Each side light on a field robot's hood runs forward over a crease and ends in a pointed lens on the nose. That lens needs a dark frame that hides its cut edge and guards it from stems.

Give sizes as (forward from the crease, down from the hood's ridge), in mm.

- Lens: 2 thick, a triangle with corners at (0, 45.5), (0, 88.7) and (144, 83.9), the last rounded to 0.8.
- The frame behind the crease ends there in two strips, at 40 to 45 and 89 to 94 down. The new frame should carry on their lines.
- Ground: flat painted aluminium, with a window under the lens that stays at least 4 mm inside its edges.
- No holes may be added to the nose.
- Sun, rain, brushing; 100 a year, for left and right.

No holes are allowed, so the frame has to stick on. I cut it by laser from self-adhesive EPDM sheet, which stands sun and rain and gives way when a stem catches it. For 100 a year a cutting die isn't needed.

The sheet is 2 mm thick, level with the lens. The frame is 5 mm wide along both long edges, to continue the strips behind the crease, and is open at the crease itself. It starts 0.2 mm ahead of it, so that the two frames don't ride up on each other.

The inner edge leaves 0.3 mm along the lens's two long edges and 2 mm ahead of its slender point. Its inner and outer points are rounded to 0.8 mm. The frame ends 175 mm forward and its opening at 141 mm, so the last 34 mm are solid rubber, which gives the slender point enough area to hold.

The piece is flat; cut from the other face, it fits the opposite side.

The part in CadQuery (millimetres):

```python
"""Tip bezel."""

import cadquery as cq

SHEET = 2
LIGHT_BAND = (40, 94)
LIGHT_TIP = (180, 88)
BEZEL_W = 5


def tip_outline(inset, start):
    (top, bottom), (length, tip) = LIGHT_BAND, LIGHT_TIP
    upper, lower = (tip - top) / length, (tip - bottom) / length
    top, bottom = top + inset * (1 + upper**2) ** 0.5, bottom - inset * (1 + lower**2) ** 0.5
    end = (bottom - top) / (upper - lower)
    points = [(start, top + upper * start), (end, top + upper * end), (start, bottom + lower * start)]
    return cq.Sketch().polygon([*points, points[0]]).vertices(">X").fillet(0.8).reset()


opening = cq.Workplane("XY").placeSketch(tip_outline(BEZEL_W, 0)).extrude(SHEET)
bezel = cq.Workplane("XY").placeSketch(tip_outline(0, 0.2)).extrude(SHEET).cut(opening)

result = bezel
```
